- Closes one end of a stone router's welded bed and holds its two side beams apart.
- Datum: top edge of the outer end face, at mid-width.
- Side beams: steel tube 120 wide × 140 high, inner faces at x ±735, tops at 0, ends level with the outer face.
- A stainless water tray lies on top. Brim-full, it puts about 400 N on this member, spread along it.
- A sheet-metal box hangs on the outer face at each corner. Its ear has two 5.5 mm holes, at x ±717, 19 and 121 mm below the top. Only the outside can be reached.
- Wet, with stone slurry.
- 120 a year.

The member has to fill a 1470 mm gap, carry little and take screws from one side. It is S235 hollow section, 140 × 80 × 8, sawn square, drilled in a jig and painted with the bed.

The 140 mm height matches the side beams, so top and underside run level with theirs. Strength is no issue: with a second moment of area near 7 × 10⁶ mm⁴, 400 N bends it by about 0.01 mm.

The 8 mm wall earns its place at the corner boxes. It takes M5 threads directly, ten turns deep, so no nuts are needed inside a closed tube. The section's outer corners are drawn with a 16 mm radius, but EN 10219 allows up to 24 mm at this wall. The holes at 19 and 121 mm then start 5 mm inside the curve, where the face has dropped by 0.5 mm. The jig must guide the drill there with a bush; over eight full turns of thread are still left.

The part in CadQuery (millimetres):

```python
"""Near end beam."""

import cadquery as cq

BOTH = (-1, 1)


def row(count, pitch, centre=0):
    return [centre + (i - (count - 1) / 2) * pitch for i in range(count)]


DECK = 495
BED_INNER = 735
SIDE_H = 140
END_W, END_WALL = 80, 8
ROLLER_XS = row(4, 250)
FORK_HOLES = [(0, -25), (0, -60)]
CAR_H = 40
SEAT_T = 11
COLUMN_X, COLUMN_Z = 875, DECK + SEAT_T + CAR_H
CORNER_HOLES = [(-158, -70), (-158, -172)]


def bar(width, height, radius):
    """A bar along x with rounded edges, centred in the beam's section."""
    return (
        cq.Workplane("YZ", origin=(0, -END_W / 2, -SIDE_H / 2))
        .rect(width, height)
        .extrude(BED_INNER, both=True)
        .edges("|X")
        .fillet(radius)
    )


def pegs(points, d, length):
    """Pegs from the outer face into the beam, at points in (x, z)."""
    return cq.Workplane("XZ").pushPoints(points).circle(d / 2).extrude(length)


rollers = False

# A cold-formed hollow section, EN 10219.
part = bar(END_W, SIDE_H, 2 * END_WALL).cut(
    bar(END_W - 2 * END_WALL, SIDE_H - 2 * END_WALL, END_WALL)
)
part = part.cut(
    pegs([(s * (COLUMN_X + x), COLUMN_Z + z - DECK) for s in BOTH for x, z in CORNER_HOLES], 5, END_WALL)
)
if rollers:
    part = part.cut(pegs([(x + dx, z) for x in ROLLER_XS for dx, z in FORK_HOLES], 8, END_WALL))

result = part
```
